A racing quadcopter needs a roof that ties four posts together, carries the video antenna and lets the camera look up at least 25 degrees; 2,000 are made a year. Measured from the craft's centre, y toward the tail, M3 screws enter the posts at (±10.6, -50.6) and (±7.2, 22.9), and an SMA jack, 6.35 mm across with a flat 2.625 mm from its axis, comes up at (0, 34.7) under a 10 mm washer and takes a 2 N knock 53 mm above the roof. The camera pivots at y -29, 14.6 mm below the roof's underside, and its 14 mm lens ends 26.5 mm ahead of the pivot.

The camera decides the nose. Under a solid roof the lens head would touch at about 17 degrees, because 26.5 sin 17° + 7 cos 17° is already 14.4 mm. So the nose is a fork: two 8 mm prongs reach the front posts with 13.2 mm between them, and the top of the lens rises into that gap.

The plate is 1.5 mm laminate, drilled and routed. It is phenolic, or carbon-epoxy for frames that will race. The antenna knock gives 2 x 53 = 106 N mm. Across the jack hole the tail keeps about 8.5 mm of width, so the stress is 106 / (8.5 x 1.5²/6) = 33 MPa.

The jack hole is a D, 6.5 across with its flat at 2.75, so the jack cannot turn while its nut is tightened. Side slots, a tail slot and 1.5 mm vents open the rest of the plate.

The model, in build123d:

```python
"""Top plate."""

import math
from build123d import *

TOP_T = 1.5
FRONT_POST, REAR_POST = (10.6, -50.6), (7.2, 22.9)
STACK_Y = -5.8
STACK_PITCH = 30.5
M3_CLEAR = 3.2
PRONG_W, PRONG_ROOT_Y, FORK_Y, FORK_TIP_Y = 8, -31, -35.3, -30
TOP_X, TOP_FRONT_Y, TOP_REAR_Y, TOP_NECK, TOP_TAIL = 20.7, -20, 9.5, (10.6, 24), (5.7, 40.8)
SIDE_SLOT_W, SIDE_SLOT_L, SIDE_SLOT_Y, TOP_HOLE_D = 3, 21.3, -5.2, 3
EYE_D, EYE = 6.2, (6.3, 11.7)
TAIL_SLOT_W, TAIL_SLOT_L, TAIL_SLOT_Y = 4.3, 11, 22.5
ANTENNA_Y, ANTENNA_HOLE, ANTENNA_FLAT, ANTENNA_CORNER = 34.7, 6.5, 2.75, 1.3  # D-hole for an SMA bulkhead jack, 1/4-36
VENT_W, VENT_ANGLE = 1.5, -40
VENTS = [((2.4, -25.3), 8), ((2.4, -19.6), 8), ((6.9, -17.9), 2)]  # inner end and length
GRILLE_Y, GRILLE_PITCH, GRILLE_X, GRILLE_ANGLE = -0.1, 3.5, -5.6, 58
GRILLE_ENDS = (-6.6, 5.1, 9.4, -2.9)


def polar(length, angle, start=(0, 0)):
    return start[0] + length * math.cos(math.radians(angle)), start[1] + length * math.sin(math.radians(angle))


def pair(point):
    return [(point[0], point[1]), (-point[0], point[1])]


def square(pitch, y=0):
    return [(a * pitch / 2, y + b * pitch / 2) for a in (1, -1) for b in (-1, 1)]


def symmetric_outline(half):
    """An outline through corners (x, y, radius) and their mirror images."""
    corners = half + [(-x, y, r) for x, y, r in reversed(half) if x]
    with BuildSketch() as sketch:
        Polygon(*[corner[:2] for corner in corners], align=None)
        for x, y, r in corners:
            fillet(sketch.vertices().sort_by_distance((x, y, 0))[0], r)
    return sketch.sketch


POSTS = pair(FRONT_POST) + pair(REAR_POST)


def vent_paths():
    """The centre lines of the top plate's narrow vents, each a chain of lines and arcs."""
    rows = [GRILLE_Y - k * GRILLE_PITCH for k in range(4)]
    lean = GRILLE_PITCH / math.tan(math.radians(GRILLE_ANGLE))
    start, turn, tip, end = GRILLE_ENDS
    paths = [[Line((side * at[0], at[1]), (side * polar(length, VENT_ANGLE, at)[0], polar(length, VENT_ANGLE, at)[1]))] for at, length in VENTS for side in (1, -1)]
    paths.append([*Polyline((start, rows[0]), (turn, rows[0]), (turn - lean, rows[1]), (GRILLE_X, rows[1])).edges(),
                  ThreePointArc((GRILLE_X, rows[1]), (GRILLE_X - GRILLE_PITCH, rows[2]), (GRILLE_X, rows[3]))])
    paths.append(list(FilletPolyline((tip, rows[0]), (tip - 3 * lean, rows[3]), (end, rows[3]), radius=5).edges()))
    paths.append([Line((GRILLE_X, rows[2]), (tip - 2 * lean, rows[2]))])
    return [[piece.edge() for piece in path] for path in paths]


def d_shape(diameter, flat, corner=0):
    """A round with one flat, toward +y."""
    with BuildSketch() as shape:
        Circle(diameter / 2)
        with Locations((0, flat)):
            Rectangle(diameter, diameter, align=(Align.CENTER, Align.MIN), mode=Mode.SUBTRACT)
        if corner:
            fillet(shape.vertices().group_by(Axis.Y)[-1], corner)
    return shape.sketch


inner, outer, tip = FRONT_POST[0] - PRONG_W / 2, FRONT_POST[0] + PRONG_W / 2, FRONT_POST[1] - PRONG_W / 2
outline = symmetric_outline([(0, FORK_TIP_Y, 3), (inner, FORK_Y, 6), (inner, tip, 3.9), (outer, tip, 3.9), (outer, PRONG_ROOT_Y, 16),
                             (TOP_X, TOP_FRONT_Y, 14), (TOP_X, TOP_REAR_Y, 9), (*TOP_NECK, 35), (*TOP_TAIL, 6)])
lines, keyed = [edge for path in vent_paths() for edge in path], d_shape(ANTENNA_HOLE, ANTENNA_FLAT, ANTENNA_CORNER)
with BuildPart() as plate:
    with BuildSketch():
        add(outline)
        with Locations(*pair((STACK_PITCH / 2, SIDE_SLOT_Y))):
            SlotOverall(SIDE_SLOT_L, SIDE_SLOT_W, rotation=90, mode=Mode.SUBTRACT)
        with Locations((0, TAIL_SLOT_Y)):
            SlotOverall(TAIL_SLOT_L, TAIL_SLOT_W, rotation=90, mode=Mode.SUBTRACT)
        for line in lines:
            SlotArc(line, VENT_W, mode=Mode.SUBTRACT)
        with Locations((0, ANTENNA_Y)):
            add(keyed, mode=Mode.SUBTRACT)
    extrude(amount=TOP_T, dir=(0, 0, 1))
    for places, d in ((POSTS, M3_CLEAR), (square(STACK_PITCH, STACK_Y), TOP_HOLE_D), (pair(EYE), EYE_D)):
        with Locations(*places):
            Hole(d / 2)

result = plate.part
```
